A robot's plastic wheel slides onto a metal hub, and this part keeps it there. Take the hub's end face as datum: it is 6 mm across, has an M3 thread in its middle, and lies level with the floor of a round recess in the wheel. The recess is 14.3 mm across and 3.8 mm deep, with a 0.3 mm radius at its root, and the wheel's bore through it is 8.1 mm. The screw has a pan head 5.6 mm across and 2.4 mm high. When the wheel catches on a floor edge, a shove can pull it outward with about 24 N. The wheel's face hits furniture, so nothing may stand more than 0.5 mm out of it, and depot staff must reach the screw with an ordinary driver.

The screw head has to disappear into the wheel's face, so the cap is a cup. It is turned complete from 6061 bar in one set-up.

It is 14 mm across, which leaves 0.15 mm all round in the recess and bears on a ring 2.5 mm wide round the wheel's bore. A 0.4 mm chamfer at the back clears the recess's root. The cap is 4 mm deep and stands 0.2 mm proud, with a lightly broken edge.

The cup is 11 mm wide and 3 mm deep: the head lies 0.6 mm below the rim, with room round it for the driver. The 1 mm floor is enough because the head presses it directly against the hub's end, so the preload squeezes the floor and does not bend it.

The model, in CadQuery:

```python
"""Hub cap. A cup that lies flush in the wheel's recess; its back, on z = 0, seats on the hub's spigot, and the screw's head lies sunk in it."""

import cadquery as cq

M3_HOLE = 3.4
HUB_CHAMFER = 0.4
HUB_CAP_D, HUB_CAP_L, CUP_D, CUP_FLOOR, CAP_EDGE = 14, 4, 11, 1, 0.2

cap = (
    cq.Workplane("XY")
    .circle(HUB_CAP_D / 2)
    .extrude(HUB_CAP_L)
    .faces("<Z")
    .edges()
    .chamfer(HUB_CHAMFER)
    .faces(">Z")
    .edges()
    .chamfer(CAP_EDGE)
    .faces(">Z")
    .workplane()
    .cboreHole(M3_HOLE, CUP_D, HUB_CAP_L - CUP_FLOOR)
)

result = cap
```
